- First gear of a toy lift's drive; it turns a crown gear at 3.33:1.
- Datum: front face of the motor, on its shaft axis.
- Shaft: 2 mm diameter, knurled, ends at 9 mm. A fixed boss covers the first 1.6 mm.
- Crown gear: PA6, 30 teeth, module 0.5, 20 degrees. Its axis crosses the shaft's at 13.6 mm. Its teeth lie between 5.25 and 6.25 mm from the datum, with tips 1.9 and roots 3.0 from the shaft axis.
- Other gears turn beyond 10.8 mm along the shaft, and 3.7 mm to the side of its axis.
- 8,000 rpm unloaded; 1.6 mN m when stalled. Greased, indoors.
- One per lift, 20,000 a year.

The ratio and the crown's 30 teeth call for 9 teeth. So few would be undercut in standard form, so I shift the profile out by 0.3 module and top the teeth to 0.8 module. The outside is then 5.6 mm, which leaves 0.2 to the crown's roots.

The shift also helps the hub. The root circle is 3.55 across and the bore 1.92, so 0.8 mm of wall stays round the shaft. The bore is 0.08 under the shaft's nominal size, and the knurl bites into it.

The crown's teeth are only 1 mm wide, yet the pinion is 5 mm long. The length is for grip on the shaft, from 4 mm to its end, and it makes the position along the shaft uncritical. Tooth load is small: 1.6 mN m / 2.25 mm = 0.7 N.

Acetal runs well against PA6 and is moulded to final form, with a lead-in at both ends of the bore. The gate is on an end face.

The part in build123d (millimetres):

```python
"""Motor pinion. Z runs along the shaft, away from the motor; z = 0 is the pinion's end toward the motor, 4 mm from the motor's front face."""

from math import acos, cos, degrees, pi, radians, tan
from build123d import *

LEAD_IN = 0.3
PRESSURE_ANGLE = 20
GEAR_MODULE, GEAR_BACKLASH, GEAR_SHIFT = 0.5, 0.1, 0.3
MOTOR_TEETH = 9
KNURL_GRIP = 0.08
MOTOR_PINION_L = 5
DC_MOTOR_SHAFT = 2


def level(z):
    return Plane.XY.offset(z)


def turned(*profile):
    """A solid of revolution about Z through points (radius, z), closed along the axis."""
    with BuildPart() as body:
        with BuildSketch(Plane.XZ):
            with BuildLine():
                Polyline((0, profile[0][1]), *profile, (0, profile[-1][1]), close=True)
            make_face()
        revolve(axis=Axis.Z)
    return body.part


def gear(module, teeth, backlash, shift=0.0, addendum=1.0):
    """Involute outline with a tooth on +X."""
    angle, r = radians(PRESSURE_ANGLE), module * teeth / 2
    base, root, top = r * cos(angle), r + module * (shift - 1.25), r + module * (shift + addendum)
    start = max(base, root)

    def flank(radius, side):
        here = acos(min(base / radius, 1))
        half = (module * (pi / 2 + 2 * shift * tan(angle)) - backlash / 2) / (2 * r) + tan(angle) - angle - tan(here) + here
        return Vector(radius, 0).rotate(Axis.Z, side * degrees(half))

    with BuildLine() as tooth:
        for side in (-1, 1):
            ThreePointArc(*(flank(radius, side) for radius in (start, (start + top) / 2, top)))
            if root < base:
                Line(flank(root, side), flank(base, side))
        ThreePointArc(flank(top, -1), (top, 0), flank(top, 1))
        ThreePointArc(flank(root, 1), Vector(root, 0).rotate(Axis.Z, 180 / teeth), flank(root, -1).rotate(Axis.Z, 360 / teeth))
    outline = Face(Wire([edge.rotate(Axis.Z, 360 * i / teeth) for i in range(teeth) for edge in tooth.edges()]))
    return outline if outline.normal_at().Z > 0 else -outline


def small_gear(teeth, z0, z1, tooth=0):
    """Teeth of the gearbox, one of them at the angle tooth: pinions are shifted out and topped, wheels are shifted in."""
    shift, addendum = (GEAR_SHIFT, 0.8) if teeth < 17 else (-GEAR_SHIFT, 1)
    with BuildPart() as wheel:
        extrude(level(z0) * Rot(0, 0, tooth) * gear(GEAR_MODULE, teeth, GEAR_BACKLASH, shift, addendum), amount=z1 - z0)
    return wheel.part


def bore(d, z0, z1, through=True):
    """A hole with a lead-in at z0, and at z1 too if it goes through."""
    way, lead = (1 if z1 > z0 else -1), min(LEAD_IN, d / 10)
    far = [(d / 2, z1 - way * lead), (d / 2 + lead, z1)] if through else [(d / 2, z1)]
    return turned((d / 2 + lead, z0), (d / 2, z0 + way * lead), *far)


with BuildPart() as pinion:
    add(small_gear(MOTOR_TEETH, 0, MOTOR_PINION_L))
    add(bore(DC_MOTOR_SHAFT - KNURL_GRIP, 0, MOTOR_PINION_L), mode=Mode.SUBTRACT)

result = pinion.part
```
